- Supports the floor of a one-person air shower from below, so that a heel can't dent it.
- Five lie parallel across the passage, 128 mm apart between centres.
- Datum: the building floor, z = 0. The underside of the floor plate is at z = 26.5 mm.
- The floor plate is 2 mm mild steel with a 1.5 mm stainless tread bonded on top; the two bend as one.
- The plate's turned-down side walls have their inner faces 401 mm to each side of the passage's middle.
- Load: 1,500 N on a heel 60 mm wide, at any point.
- Closed in under the floor, not wiped; air up to 85% humidity.
- Yearly need: 1,500.

The rib has to do two things: carry 1,500 N down to the building floor, and keep the free spans of the plate above short.

With a single upright wall every 128 mm, the plate would span about 126 mm. The moment would be 1,500 × (126/4 − 60/8) = 36,000 N·mm, and on 60 x 3.5 mm that is 294 MPa, above yield for both steels. A hat section gives two walls per rib. At 50 mm over the walls, the widest span falls to 78 mm and the stress to 147 MPa.

The closed side lies on the floor and spreads the load. The 20 mm flanges lie under the plate and are spot-welded to it. The height is 26.5 mm, the whole gap.

The sheet is 2 mm. If one wall takes the whole heel, it sees 1,500 / (60 × 2) = 12.5 MPa.

At 760 mm long, the rib stops 21 mm short of the plate's side walls. Powder-coated mild steel suits a place that is never wiped. The rib is laser-cut and folded.

The model, in FreeCAD:

```python
"""Base rib."""

import FreeCAD as App
import Part
from FreeCAD import Vector

PASSAGE = 800
FLOOR = 30
STIFF = 1.5
HEAVY = 2
FLANGE = 20
BASE_H = FLOOR - STIFF
RIB_W = 50


def fillet_bends(shape, corners, radius):
    """Round the edges along X that pass through the given (y, z) corners."""
    edges = [e for e in shape.Edges
             if any(e.CenterOfMass.isEqual(Vector(0, y, z), 1e-4) for y, z in corners)]
    return shape.makeFillet(radius, edges)


h, half = BASE_H - 2 * HEAVY, RIB_W / 2
length = PASSAGE - 2 * FLANGE

# Section of the folded sheet: the underside, then back along the top
lower = [(-half - FLANGE, h), (-half, h), (-half, 0), (half, 0), (half, h), (half + FLANGE, h)]
inner = half - HEAVY
upper = [(half + FLANGE, h + HEAVY), (inner, h + HEAVY), (inner, HEAVY),
         (-inner, HEAVY), (-inner, h + HEAVY), (-half - FLANGE, h + HEAVY)]
points = [Vector(-length / 2, y, z) for y, z in lower + upper]
section = Part.Face(Part.makePolygon(points + points[:1]))
sheet = section.extrude(Vector(length, 0, 0))

# Inside and outside of the four bends
sheet = fillet_bends(sheet, [(-half, h), (-inner, HEAVY), (inner, HEAVY), (half, h)], HEAVY)
sheet = fillet_bends(sheet, [(-inner, h + HEAVY), (-half, 0), (half, 0), (inner, h + HEAVY)], 2 * HEAVY)

result = sheet
Part.show(result)
```
